Two small lenses and a spacer are stacked in the tube of an inspection camera. Something has to hold them in from the open end, and let them out again for cleaning.

- The black anodised aluminium tube has an internal M13.5 x 0.5 thread, which starts at its mouth and is 6.5 deep.
- The first lens begins 7 from the mouth. It is 12.5 across. Its flat rim lies outside 10.5; inside that the glass bulges 0.2 toward the mouth.
- Press on the rim only, evenly, with up to 20 N.
- Light 7 across must pass through the middle.
- The part is driven from the mouth with a flat tool, and must not stand out of the tube.
- Ambient is 5 to 40 °C; no loose particles may reach the glass.
- One per camera, 300 cameras a year.

An externally threaded ring presses the lens evenly all round and unscrews again. It is turned from aluminium 6061-T6, the tube's own metal, so the thread's fit doesn't change with temperature.

The bore is 10.5, the same as the inner edge of the lens's flat rim. The ring therefore presses on the whole rim, the bulging glass stands free in the bore, and the 7 mm of light passes. At 20 N the pressure on the rim is 20 / (0.785 x (12.5² - 10.5²)) = 0.55 MPa.

At 3 high, the ring sits between 4 and 7 from the mouth. Of this, 2.5 is in the thread, which is five turns, and the last 0.5 reaches past the thread to the lens.

A slot 1.5 wide and 0.8 deep is milled across the face toward the mouth, for a flat driver. The face toward the glass stays unbroken. After milling, the ring is deburred and black anodised like the tube, because burrs and the galling of bare aluminium threads would shed particles onto the glass.

CAD program (OpenSCAD, mm):

```openscad
// Lens ring. z = 0 is its slotted face, 4 inside the tube's mouth; z points toward the glass.

$fn = 96;

barrel_d = 16;
lens_clear_d = 10.5;
lens_ring_d = 13.5;
lens_ring_h = 3;
lens_ring_slot = [1.5, 0.8];  // width, depth
eps = 0.01;

module ring(inner, outer, z0, z1) {
    translate([0, 0, z0])
        linear_extrude(z1 - z0)
            difference() {
                circle(d = outer);
                circle(d = inner);
            }
}

module lens_ring() {
    difference() {
        ring(lens_clear_d, lens_ring_d, 0, lens_ring_h);
        translate([-barrel_d / 2, -lens_ring_slot[0] / 2, -eps])
            cube([barrel_d, lens_ring_slot[0], lens_ring_slot[1] + eps]);
    }
}

lens_ring();
```
